This part holds a 134 g toy quadcopter off the floor at one of its four corners. Measure x outward from the craft's middle along the arm, and z from the floor.

The body offers a flat pad at z = 59.8, from x = 35.6 to 55.4 and 9 mm wide. In it are two sockets, 3.1 mm across and 4.9 mm deep, at x = 38.7 and 52.7, and a blind 1.6 mm hole, 5.8 mm deep, at x = 42.8. The ground contact should lie near x = 85, so that the four stand on a square of about 120 mm.

A hard landing puts 25 N upward on the contact. Learners will land badly and often, on floors and on grass, between 0 and 40 °C. The owner must be able to replace a broken one from below with a small screwdriver. We need 1,200,000 a year.

Polypropylene suits a part that is knocked about, because it bends a long way before it breaks. It must be an impact copolymer, as the homopolymer turns brittle near 0 °C. Moulding gives the curved shape in one shot.

The leg sweeps from the pad out to a foot about 13 x 12 mm, broad enough not to dig into grass. Most of it is a channel open toward the craft's middle. This saves mass and keeps the walls thin: 2 mm at the outer face, less 0.6 mm where a flute runs down it, and about 1 to 1.5 mm at the flanks.

Two 3 mm pegs, 4.5 mm long, locate the head and stop it turning. One 2 mm screw goes up through the 2 mm head into the blind hole. The landing load tries to lever the head off about its outer edge at x = 55. The screw therefore holds 25 x 29.7 / 12.2 = 61 N. It sits near the inner peg to have that 12.2 mm lever.

CAD program (CadQuery, mm):

```python
"""Leg."""

import math
import cadquery as cq

DRAFT = 1.0
LEG_TOP = 59.8
LEG_ROWS = [
    (-0.1, 78.3, 84.7, 91.3, 6.1, 0.56),
    (1.4, 78.6, 84.4, 90.8, 5.8, 0.58),
    (3.2, 79.2, 82.6, 88.0, 4.0, 0.72),
    (5.5, 78.9, 80.6, 86.7, 3.3, 0.88),
    (10, 77.6, 78.8, 85.3, 3.2, 0.92),
    (17, 75.0, 76.2, 82.6, 3.2, 0.92),
    (26, 70.8, 72.0, 78.8, 3.3, 0.92),
    (34, 65.6, 66.8, 74.6, 3.4, 0.92),
    (40.5, 59.0, 60.2, 70.7, 3.6, 0.92),
    (45.5, 51.0, 52.2, 67.2, 3.8, 0.92),
    (49.5, 42.6, 43.8, 64.2, 3.9, 0.92),
    (53, 38.2, 39.4, 61.4, 4.0, 0.92),
    (56.5, 36.4, 37.6, 58.3, 4.1, 0.92),
    (LEG_TOP, 36.2, 37.4, 55.0, 4.1, 0.92),
]
LEG_HEAD_T, LEG_SOLE_T, LEG_NOSE_T = 2.0, 2.4, 2.0
LEG_FLANKS = [(11, 0.9), (23, 1.2), (43, 1.3), (LEG_TOP, 0.9)]  # up to this z the channel's flanks are this thick
FLUTE_Z, FLUTE_W, FLUTE_DEPTH = (6, 54), 1.9, 0.6
PEGS, PEG_D, PEG_H = (38.7, 52.7), 3.0, 4.5
LEG_SCREW_X = 42.8
LEG_CLEAR_D = 2.2


def tan(degrees):
    return math.tan(math.radians(degrees))


def pin(x, y, root, tip, d, draft=DRAFT):
    """An upright pin: d across at its tip, wider toward its root."""
    length = tip - root
    return cq.Solid.makeCone(d / 2 + length * tan(draft), d / 2, length, cq.Vector(x, y, root))


def eased(rows, steps):
    """The rows, with more between them on a smooth curve."""
    before = [2 * a - b for a, b in zip(rows[0], rows[1])]
    after = [2 * a - b for a, b in zip(rows[-1], rows[-2])]
    run, out = [before, *rows, after], []
    for four in zip(run, run[1:], run[2:], run[3:]):
        for t in (k / steps for k in range(steps)):
            out.append(tuple(b + t * (c - a + t * (2 * a - 5 * b + 4 * c - d + t * (3 * (b - c) + d - a))) / 2 for a, b, c, d in zip(*four)))
    return [*out, tuple(rows[-1])]


def oval(centre, across, above, below, full=0.56, full_below=None):
    """A closed section: centre to its widest point (across), to its top (above) and to its bottom (below). Without below, it is flat there."""
    centre, across, edges = cq.Vector(centre), cq.Vector(across), []
    for high, k in ((above, full), (below, full_below or full)):
        if high is None:
            edges.append(cq.Edge.makeLine(centre + across, centre - across))
            continue
        high = cq.Vector(high)
        top = centre + high
        for side in (across, across * -1):
            edges.append(cq.Edge.makeBezier([centre + side, centre + side + high * k, top + side * k, top]))
    return cq.Wire.assembleEdges(edges)


def leg_rows():
    return eased(LEG_ROWS, 2)


def leg_row(z):
    rows = leg_rows()
    a, b = next((a, b) for a, b in zip(rows, rows[1:]) if b[0] >= z)
    return [p + (q - p) * (z - a[0]) / (b[0] - a[0]) for p, q in zip(a, b)]


def leg_channel():
    """The hollow that opens toward the craft's middle"""
    heights, sections = [LEG_SOLE_T + 1.6, 7, 11, 17, 23, 29, 34, 39, 43, 47, 51, 55, LEG_TOP - LEG_HEAD_T], []
    for z in heights:
        _, inner, widest, outer, half, _ = leg_row(z)
        end = (z == heights[-1]) - (z == heights[0])
        back, nose = inner - 3 - 2 * (38 < z < 56), outer - LEG_NOSE_T
        slope, flank = end * tan(DRAFT), next(thick for top, thick in LEG_FLANKS if z <= top)
        sections.append(oval((back, 0, z + slope * (LEG_SCREW_X - back) * (end > 0)), (0, half - flank, 0), (nose - back, 0, -slope * (nose - back)), None, 0.68))
    return cq.Solid.makeLoft(sections)


flute = []
for k in range(13):
    share = (1 - math.cos(math.pi * k / 12)) / 2
    z = FLUTE_Z[0] + (FLUTE_Z[1] - FLUTE_Z[0]) * (share + k / 12) / 2
    depth = FLUTE_DEPTH * min(1, 1.4 * min(k, 12 - k) - 0.5)
    flute.append(cq.Wire.makeCircle(FLUTE_W * 1.6, cq.Vector(leg_row(z)[3] - depth + FLUTE_W * 1.6, 0, z), cq.Vector(0, 0, 1)))

sections = [
    oval((widest, 0, z), (0, half, 0), (outer - widest, 0, 0), (inner - widest, 0, 0), 0.56 + 0.22 * (full - 0.56) / 0.36, full)
    for z, inner, widest, outer, half, full in leg_rows()
]
leg = cq.Workplane(obj=cq.Solid.makeLoft(sections)).cut(leg_channel()).cut(cq.Solid.makeLoft(flute))

# the sole's draft
sole = (
    cq.Workplane("XZ", origin=(LEG_ROWS[0][2] + 0.3, 0, 0))
    .polyline([(0, 0), (20, 20 * tan(DRAFT)), (20, -5), (-20, -5), (-20, 20 * tan(DRAFT))])
    .close()
    .extrude(10, both=True)
)
leg = leg.cut(sole)

for x in PEGS:
    leg = leg.union(cq.Workplane(obj=pin(x, 0, LEG_TOP - 0.5, LEG_TOP + PEG_H, PEG_D, 0.5)))
leg = leg.edges(">Z").chamfer(0.4)

screw = cq.Workplane(origin=(LEG_SCREW_X, 0, LEG_TOP + 1)).circle(LEG_CLEAR_D / 2).extrude(-(LEG_HEAD_T + 1.5))
leg = leg.cut(screw)

result = leg
```
